This part carries the outer drive wheel of a robot's track and passes the drive shaft's torque to it. 80 are needed a year.

Distances run outward along the shaft from the outer face of its bearing.
- Shaft: steel hexagon, 16.92 across flats, from 0 to 26, with an M8 thread in its end. An M8 screw and a 23 × 4 washer must clamp the hub against the bearing's inner ring, which is 20 to 25.4 in diameter.
- Wheel: 8 thick, inner face at 21, bore 52, six 5.5 holes on a 64 circle. The wheel comes off for track changes while the hub stays.
- Fixed frame round the shaft: bore 33 up to 2; screw heads on a 58 circle reach 6.3.
- Nothing may stand beyond 38.
- Torque 12 N m, 30 at peak, both ways. Mud and water.

The wheel has to run true and come off alone, so the hub gets a 51.96 pilot for the wheel's bore and a 76 flange behind it. The flange is 8 thick and threaded right through for six M5 screws. At 30 N m each carries 30 / 0.032 / 6 = 156 N across.

A 25 mm boss reaches through the frame's bore and touches only the bearing's inner ring. It widens into the flange well outside the frame's screw heads.

The hexagon, 17.04 across flats, runs the whole way, so the shaft drives along 26 mm. The washer sits in a 25 mm pocket whose floor lies 1 mm beyond the shaft's end; the screw therefore clamps the hub and not the shaft.

It is turned from 7075. Pilot, flange and the hexagon's starting hole are cut in one chucking, which keeps the pilot concentric with the hexagon. The play of 0.12 on the shaft and 0.04 in the wheel's bore can still set the wheel up to 0.09 off the shaft's axis, which does no harm under a track.

The part in CadQuery (millimetres):

```python
"""Wheel hub. z runs outward along the shaft; the bearing's outer face lies at z = 4."""

import math
import cadquery as cq


def polar(r, angle):
    return r * math.cos(math.radians(angle)), r * math.sin(math.radians(angle))


def circle_of(d, count, start=0):
    return [polar(d / 2, start + 360 * k / count) for k in range(count)]


LEAD_IN = 0.4  # chamfer on bores and spigots
SLIP = 0.04
ROLLER_OUT = 33
DISC_T = 8
HUB_D = 52
HUB_PCD = 64
HUB_HEX = 17

face, end = ROLLER_OUT - DISC_T, ROLLER_OUT + 5
flange_r = (HUB_PCD + 12) / 2
spigot_r = (HUB_D - SLIP) / 2

hub = (
    cq.Workplane("XZ")
    .polyline([
        (0, 4),
        (12.5 - LEAD_IN, 4),
        (12.5, 4 + LEAD_IN),
        (12.5, 12),
        (20, face - 8),
        (flange_r, face - 8),
        (flange_r, face - LEAD_IN),
        (flange_r - LEAD_IN, face),
        (spigot_r, face),
        (spigot_r, end - 2),
        (spigot_r - 2, end),
        (12.5, end),
        (12.5, end - 7),
        (0, end - 7),
    ])
    .close()
    .revolve(360, (0, 0, 0), (0, 1, 0))
)

hexagon = (
    cq.Workplane("XY", origin=(0, 0, 4))
    .polyline(circle_of((HUB_HEX + SLIP) / math.cos(math.radians(30)), 6))
    .close()
    .extrude(end)
)
tapped = (
    cq.Workplane("XY", origin=(0, 0, face))
    .pushPoints(circle_of(HUB_PCD, 6))
    .circle(5 / 2)
    .extrude(-8)
)

result = hub.cut(hexagon).cut(tapped)
```
